Two wrist axes of a robot are each driven by three spur stages. This gear is the driven wheel of the middle stage, so 800 are needed a year.

- It meshes with a 17-tooth pinion of module 2, 20° pressure angle, profile shift +0.5 and 26 mm face width. The pinion's teeth are thinned by 0.08 mm. The centre distance is 103.8 mm and can be finely adjusted.
- The stage's ratio is 87 : 17.
- It sits on a hollow shaft of 49.08 mm, against a shoulder, with 24 mm of length available. The shaft has a seat for a 10 × 8 mm key.
- Peak torque 605 Nm, in both directions.
- It runs in oil, and the stage must run almost without play.

The pinion and the ratio settle the teeth: 87 of module 2. The pinion's +0.5 shift thickens its roots, and this wheel takes −0.5 in return. The tip diameter is 176 mm.

At peak the teeth carry 605 Nm / 87 mm = 7.0 kN. I use the whole 24 mm of shaft length as face width. The pinion is 2 mm wider on one side, so a small offset that way does not shorten the contact.

16MnCr5 is turned, broached and hobbed, then case-hardened for a hard flank over a tough core. Hardening moves the teeth slightly, so flanks and bore are ground afterwards. Without that, the mesh could not be set nearly free of play all the way round.

The wheel is a plain disc with a 49 mm bore. It is shrunk on with 0.08 mm of interference, which carries the torque. The keyway only backs this up. Chamfers at both ends of the bore help the warm wheel onto its seat.

CAD program (build123d, mm):

```python
"""Second wheel. z counts from the floor of the gear case: the shaft's shoulder is at z = 48, and the wheel reaches from there to z = 72."""

import math
from typing import NamedTuple
from build123d import *

X = Vector(1, 0, 0)
Z = Vector(0, 0, 1)
DRAFT = 1.5
LEAD = 0.8  # lead-in of seats and spigots


def polar(radius, angle, centre=(0, 0)):
    return centre[0] + radius * math.cos(math.radians(angle)), centre[1] + radius * math.sin(math.radians(angle))


def outline(corners):
    """A sketch through corners (x, y) or (x, y, radius); a negative radius is a chamfer."""
    if sum(a[0] * b[1] - a[1] * b[0] for a, b in zip(corners, [*corners[1:], corners[0]])) < 0:
        corners = corners[::-1]
    points, bends, edges = [Vector(*c[:2]) for c in corners], [], []
    for k, at in enumerate(points):
        size = corners[k][2] if len(corners[k]) > 2 else 0
        back, on = (points[k - 1] - at).normalized(), (points[(k + 1) % len(points)] - at).normalized()
        half = math.radians(back.get_angle(on)) / 2
        reach = size / math.tan(half) if size > 0 else -size
        crown = [at + (back + on).normalized() * (size / math.sin(half) - size)] if size > 0 else []
        bends.append([at + back * reach, *crown, at + on * reach])
    for before, bend in zip([bends[-1], *bends], bends):
        for run in ([before[-1], bend[0]], bend):
            if (run[-1] - run[0]).length > 1e-6:
                edges.append(Edge.make_three_point_arc(*run) if len(run) == 3 else Edge.make_line(*run))
    with BuildSketch() as sketch:
        make_face(edges)
    return sketch.sketch


def oblong(x0, x1, y0, y1, radius=0):
    return outline([(x0, y0, radius), (x1, y0, radius), (x1, y1, radius), (x0, y1, radius)])


def hull(circles, grow=0):
    """A sketch whose edge runs like a belt round circles (x, y, radius), which are listed anticlockwise."""
    circles = [(x, y, r + grow) for x, y, r in circles]
    pairs = list(zip(circles, [*circles[1:], circles[0]]))
    normals = [math.degrees(math.atan2(b[1] - a[1], b[0] - a[0]) - math.acos((a[2] - b[2]) / math.dist(a[:2], b[:2]))) for a, b in pairs]
    with BuildSketch() as sketch:
        with BuildLine():
            for k, (a, b) in enumerate(pairs):
                start, end = normals[k - 1], normals[k]
                ThreePointArc(polar(a[2], start, a), polar(a[2], start + (end - start) % 360 / 2, a), polar(a[2], end, a))
                Line(polar(a[2], end, a), polar(b[2], end, b))
        make_face()
    return sketch.sketch


def spun(corners, plane=Plane.XY):
    """Corners (radius, height) revolved about the plane's normal."""
    with BuildPart() as part:
        with BuildSketch(Plane.XZ):
            add(outline(corners))
        revolve(axis=Axis.Z)
    return plane * part.part


def pad(sketch, plane, up, down=0, edge=0, draft=DRAFT):
    """A sketch extruded from a plane with draft, up and down, with its far edges rounded."""
    with BuildPart() as part:
        extrude(sketch, amount=up, taper=draft)
        if down:
            add(pad(sketch, Plane.XY, down, draft=draft).mirror(Plane.XY))
        if edge:
            levels = part.edges().group_by(Axis.Z)
            fillet(levels[-1] + (levels[0] if down else []), edge)
    return plane * part.part


class Slot(NamedTuple):
    """A round-ended slot, for a key (DIN 6885 A) or a pin."""
    name: str
    at: Vector
    out: Vector
    wide: float
    long: float
    depth: float
    along: Vector = Z

    def cutters(self):
        ends = [(side * (self.long - self.wide) / 2, 0, self.wide / 2) for side in (-1, 1)]
        return [pad(hull(ends), Plane(self.at, x_dir=self.along, z_dir=self.out).offset(-self.depth), self.depth + 0.5, draft=0)]


BACKLASH = 0.04
PRESSURE_ANGLE = 20
KEY = {19: (6, 6, 3.5), 22: (6, 6, 3.5), 32: (10, 8, 5), 36: (8, 7, 4), 49: (10, 8, 5), 105: (28, 16, 10)}  # DIN 6885 width, height and depth of seat; the hollow 36 and 49 take small keys


class Gear(NamedTuple):
    module: float
    teeth: int
    z0: float
    z1: float
    shift: float = 0

    @property
    def r(self):
        return self.module * self.teeth / 2

    @property
    def tip(self):
        return self.r + (1 + self.shift) * self.module

    @property
    def backlash(self):
        return BACKLASH * self.module

    def involute(self, count):
        """Points up the working flank, as radius and angle from the middle of its gap."""
        pressure = math.radians(PRESSURE_ANGLE)
        base, gap = self.r * math.cos(pressure), ((math.pi / 4 - self.shift * math.tan(pressure)) * self.module + self.backlash / 2) / self.r
        low, high = math.tan(pressure) - (1.1 - self.shift) * self.module / math.sin(pressure) / base, math.sqrt((self.tip / base) ** 2 - 1)
        rolls = [low + (high - low) * k / count for k in range(1, count + 1)]
        return [(base * math.hypot(1, roll), math.degrees(gap + roll - math.atan(roll) - math.tan(pressure) + pressure)) for roll in rolls]


def toothed(gear):
    """Involute teeth with hobbed roots, and a gap on the x axis."""
    m, r, step, deep = gear.module, gear.r, 360 / gear.teeth, (1.05 - gear.shift) * gear.module

    def root(angle):
        slide = deep / math.tan(math.radians(angle))
        x, y = polar(0.2 * m, -angle, (slide, r - deep))
        return math.hypot(x, y), math.degrees(math.atan2(x, y) - (slide - 0.19 * m - gear.backlash / 2) / r)

    foot = [root(a) for a in (90, 50, 32)]
    flank, edges = [foot[-1], root(24), *gear.involute(6)], []
    for k in range(gear.teeth):
        for side in (-1, 1):
            arc, curve = ([Vector(polar(radius, k * step + side * a)) for radius, a in run] for run in (foot, flank))
            edges += [Edge.make_three_point_arc(*arc), Edge.make_spline(curve)]
        for radius, middle, half in ((foot[0][0], k * step, foot[0][1]), (gear.tip, (k + 0.5) * step, step / 2 - flank[-1][1])):
            edges.append(Edge.make_three_point_arc(*(polar(radius, middle + a) for a in (-half, 0, half))))
    return Solid.extrude(Plane.XY.offset(gear.z0) * Face(Wire(edges)), Z * (gear.z1 - gear.z0))


def keyway_top(bore):
    return bore / 2 + KEY[bore][1] - KEY[bore][2] + 0.3


def keyed_bore(bore, z0, z1):
    r = bore / 2
    hole = spun([(0, z0), (r + LEAD, z0), (r, z0 + LEAD), (r, z1 - LEAD), (r + LEAD, z1), (0, z1)])
    return [hole, pad(oblong(0, keyway_top(bore), -KEY[bore][0] / 2, KEY[bore][0] / 2), Plane.XY.offset(z0), z1 - z0, draft=0)]


def keyseat(shaft, z, long):
    return Slot("keyseat", Vector(shaft / 2, 0, z), X, KEY[shaft][0], long, KEY[shaft][2])


CAST_GAP = 4  # from all that turns to the cast floors and covers
SECOND_PINION = Gear(3, 19, CAST_GAP, CAST_GAP + 44)
SECOND_WHEEL = Gear(2, 87, SECOND_PINION.z1, SECOND_PINION.z1 + 24, -0.5)
SECOND_KEY = keyseat(49, 60, 20)
gear = SECOND_WHEEL
key = SECOND_KEY

with BuildPart() as wheel:
    add(toothed(gear))
    add(keyed_bore(2 * key.at.X, gear.z0, gear.z1), mode=Mode.SUBTRACT)

result = wheel.part
```
